We need a link between a motor's shaft and its encoder's shaft. It must turn them together without any backlash at 4,000 rpm, and let the two axes lie a tenth of a millimetre or so apart.

Distances are from the root of the motor's tang. That tang is 3 mm thick and ends at 4 mm. The encoder's tang, also 3 mm thick, starts at 7.4 mm and has its root at 11.4 mm. It stands at 90° to the first. Both are cut on 9 mm shafts, and the middle of each lies 1 mm off its axis. A fixed wall with a 12 mm hole surrounds the link from 1.3 to 4.3 mm.

The encoder may only go on one way round; half a turn wrong must be impossible. The torque is small: bearing drag, and about 0.02 N m to speed up the encoder's glass disc when the motor gives its peak torque. The air reaches 85 °C, and grease is allowed. 6,000 a year.

Two crossed slots in one small disc do the job: each tang slides in its own slot, which takes up the offset of the axes. With an 11 mm outside the disc has 0.5 mm of room in the wall's hole. Fitted half a turn wrong, the 1 mm offsets would push it 2 mm aside, and it would not go in.

No backlash means a grip, so the slots are 2.96 mm wide on 3 mm tangs. A solid disc would grip hard and not slide. A 2.5 mm slit in each slot's floor runs to 7.5 mm from its end face and passes the other slit. That leaves four springy posts, which grip lightly.

PBT with 30% glass keeps its shape at 85 °C and slides on greased steel. The disc is moulded with its slits, parted at mid-length, and the slots' flanks are milled, since moulding alone will not hold 0.01 mm. It is 10 mm long, with 0.7 mm of end play at each tang's root.

The model, in CadQuery:

```python
"""Coupling disc.

Its end face on the motor's side lies on z = 0, which is 0.7 mm from the root of the motor's tang; z points to the encoder.
"""

import math
import cadquery as cq

TANG_T = 3
TANG_L = 4
TANG_OFFSET = 1  # half a turn wrong, the coupling disc would lie outside its hole, so the coder seats one way only
COUPLING_D = 11
COUPLING_WEB = 2
COUPLING_LEAD_IN = 0.4
COUPLING_SLOT = TANG_T - 0.04  # tight on the tangs, so that the coder has no backlash; greased
COUPLING_SLIT_W, COUPLING_SLIT_END, COUPLING_SLIT_R, COUPLING_SLIT_DRAFT = 2.5, 7.5, 1, 3
COUPLING_L = 2 * TANG_L + COUPLING_WEB


def lean(depth, angle):
    """How far a drafted wall moves over that depth."""
    return depth * math.tan(math.radians(angle))


def mirrored(side):
    return [*side, *[(z, -y) for z, y in side[::-1]]]


def coupling_slots():
    """The two crossed slots, each with its slit."""
    flank, mouth, slit = COUPLING_SLOT / 2, COUPLING_SLOT / 2 + COUPLING_LEAD_IN, COUPLING_SLIT_W / 2
    root = (COUPLING_SLIT_END, slit - lean(COUPLING_SLIT_END - TANG_L, COUPLING_SLIT_DRAFT))
    slot = (
        cq.Workplane("ZY", origin=(0, TANG_OFFSET, 0))
        .polyline(mirrored([(0, mouth), (mouth - flank, flank), (TANG_L, flank), (TANG_L, slit), root]))
        .close()
        .extrude(COUPLING_D, both=True)
        .faces(">Z")
        .edges("|X")
        .fillet(COUPLING_SLIT_R)
    )
    # half a turn about the diagonal at mid-height gives the encoder's slot
    return [slot, slot.rotate((0, 0, COUPLING_L / 2), (1, 1, COUPLING_L / 2), 180)]


waist = COUPLING_D / 2 - lean(COUPLING_L / 2, 1)
moulding = (
    cq.Workplane("XZ")
    .polyline([(0, 0), (waist, 0), (COUPLING_D / 2, COUPLING_L / 2), (waist, COUPLING_L), (0, COUPLING_L)])
    .close()
    .revolve(360, (0, 0), (0, 1))
)
for slot in coupling_slots():
    moulding = moulding.cut(slot)

result = moulding
```
